This part closes the top of an outrunner motor and carries its magnet ring and propeller. Heights are in mm above the motor's mounting face.
- Steel ring: outside 37, bore 34.1, top face at 26. It is bonded on and must run true, since the air gap is only 0.25.
- Fourteen magnets are bonded inside the ring, 1.3 thick, each spanning 22 degrees, with tops at 24. The part must space them evenly.
- Shaft: 5.03 across where it is pressed in; its collar, 6.8 across, ends at 27.
- Windings reach up to 26.2, out to a radius of 14.5.
- The propeller's plastic hub, 20 across, stands at height 31 and must not slip.
- Torque is 0.69 N m at peak, speed 15,900 rpm.
- Cooling air must pass through.
- 8,000 a year.

The air gap leaves little room for runout, so spigot and bore are turned in one holding, from aluminium 7075-T6 for low spinning mass.

The 34.06 mm spigot fits the ring's bore with a thin film of adhesive and ends at the magnets' tops. Fourteen milled fingers, 0.95 mm wide and 1.5 mm long, reach between the magnets, where the gap is about 1 mm, and set their pitch.

The roof's underside is at 27, 0.8 mm above the windings. Six large vents leave six spokes, each 2 mm wide. The peak torque is 43 N at 16 mm radius, 7.2 N a spoke, which bends it at about 23 MPa.

The roof rises toward the middle, so the hub has 3.7 mm of bore, above its 0.3 mm lead-in, to grip the shaft. The 14 mm propeller seat has twelve grooves 0.3 mm deep. Their edges bite into the plastic hub and stop it slipping.

The model, in build123d:

```python
"""Bell."""

from build123d import *

STATOR_D = 31
STATOR_H = 15
STATOR_Z = 9
POLES = 14
AIR_GAP = 0.25
MAGNET_T = 1.3
BELL_D = 37
RING_TOP = 26
RING_BORE = STATOR_D + 2 * (AIR_GAP + MAGNET_T)
SPIGOT_D, SPIGOT_Z, BELL_BORE, BELL_ROOF = RING_BORE - 0.04, STATOR_Z + STATOR_H, 32.4, 27
FINGER_W, FINGER_L = 0.95, 1.5  # the spigot's fingers space the magnets
RIM_TOP, RIM_EDGE, CONE_TOP, SEAT_D, SEAT_Z = 29, 0.8, 30.3, 14, 31
SPOKES, SPOKE_W, VENT_IN, VENT_OUT, VENT_R = 6, 2, 7.6, 16, 1.7
SERRATIONS, SERRATION_IN, SERRATION_DEPTH = 12, 3.6, 0.3  # they bite into the propeller's hub
SHAFT_D = 5
LEAD_IN = 0.3


def turned(profile):
    """The half section through (radius, z), to revolve about z."""
    with BuildSketch(Plane.XZ, mode=Mode.PRIVATE) as sketch:
        Polygon(*profile, align=None)
    return sketch.sketch


def sectors(inner, outer, count, rib, radius):
    """The openings of a spoked ring."""
    with BuildSketch(mode=Mode.PRIVATE) as sketch:
        Circle(outer)
        Circle(inner, mode=Mode.SUBTRACT)
        with PolarLocations(outer, count):
            Rectangle(2 * outer - inner, rib, mode=Mode.SUBTRACT)
        fillet(sketch.vertices(), radius)
    return sketch.sketch


BELL_TOP = [(SEAT_D / 2, SEAT_Z), (VENT_IN, CONE_TOP), (VENT_OUT, RIM_TOP), (BELL_D / 2 - RIM_EDGE, RIM_TOP), (BELL_D / 2, RIM_TOP - RIM_EDGE)]

bore, flank = SHAFT_D / 2, 2 * SERRATION_DEPTH
with BuildPart() as groove:
    with BuildSketch(Plane.YZ):
        Polygon((0, 0), (flank, flank), (-flank, flank), align=None)
    extrude(amount=VENT_IN - SERRATION_IN)
    with BuildSketch(Plane.YZ):
        Polygon((0, 0), (flank, flank), (0, flank), align=None)
    revolve(axis=Axis.Z, revolution_arc=180)
with BuildPart() as bell:
    revolve(turned([(bore, SEAT_Z), *BELL_TOP, (BELL_D / 2, RING_TOP), (SPIGOT_D / 2, RING_TOP), (SPIGOT_D / 2, SPIGOT_Z), (BELL_BORE / 2, SPIGOT_Z),
                    (BELL_BORE / 2, BELL_ROOF), (bore + LEAD_IN, BELL_ROOF), (bore, BELL_ROOF + LEAD_IN)]), Axis.Z)
    with BuildSketch(Plane.XY.offset(SPIGOT_Z)):
        Circle(SPIGOT_D / 2)
        Circle(BELL_BORE / 2, mode=Mode.SUBTRACT)
        with PolarLocations(SPIGOT_D / 2, POLES, 180 / POLES):
            Rectangle(SPIGOT_D - BELL_BORE + 1, FINGER_W, mode=Mode.INTERSECT)
    extrude(amount=-FINGER_L)
    extrude(sectors(VENT_IN, VENT_OUT, SPOKES, SPOKE_W, VENT_R), SEAT_Z, mode=Mode.SUBTRACT)
    with Locations((0, 0, SEAT_Z - SERRATION_DEPTH)), PolarLocations(SERRATION_IN, SERRATIONS):
        add(groove.part, mode=Mode.SUBTRACT)

result = bell.part
```
